- Four of these hold a drone's petrol engine off its firewall, with a rubber mount on each. That makes 200 a year.
- Firewall face to mount face: 24 mm.
- Firewall side: an M5 × 12 screw comes through the 3 mm sheet.
- Mount side: an M5 stud 10 mm long, on a rubber mount 20 mm across and 15 mm high.
- Positions: a rectangle 136 mm wide and 104 mm high.
- Load on each: about 50 N of thrust, another 54 N from the engine's overhang, 22 N sideways at 3 g, and 18 N sideways from the engine's torque of 6 N m, with constant vibration.
- The nearest neighbour, a cable grommet in the firewall, begins 11 mm from the axis.

Two threads in line and a fixed length make this a lathe part. It is turned from aluminium bar and tapped M5 right through, so one tapping pass serves both ends. The screw enters 9 mm and the stud 10 mm, which leaves 5 mm between their tips in the 24 mm length.

The ends are 16 mm across. They spread the load on the thin firewall and give the rubber mount a broad seat.

Between them the body narrows to 10 mm to save weight. The two sideways loads, added up and taken at the far face of the rubber, bend it by at most 40 N × 39 mm = 1560 N mm. With the M5 bore taken out, the waist has a section modulus of 92 mm³, so the bending stress stays below 20 MPa. Cones join waist and ends, so vibration finds no sharp step to crack.

CAD program (CadQuery, mm):

```python
"""Engine standoff."""

import cadquery as cq

POD_END = 420
FIREWALL_T = 3
ENGINE_Y = 466
ENGINE_PLATE_T = 4
ISOLATOR = 15
STANDOFF = ENGINE_Y - ENGINE_PLATE_T - ISOLATOR - POD_END - FIREWALL_T

# (radius, z) corners
ENGINE_STANDOFF = ((0, 0), (7.5, 0), (8, 0.5), (8, 3), (5, 6), (5, STANDOFF - 6), (8, STANDOFF - 3), (8, STANDOFF - 0.5), (7.5, STANDOFF), (0, STANDOFF))

result = (
    cq.Workplane("XZ")
    .polyline(ENGINE_STANDOFF)
    .close()
    .revolve(360, (0, 0), (0, 1))
    .cut(cq.Workplane("XY").circle(5 / 2).extrude(STANDOFF))
)
```
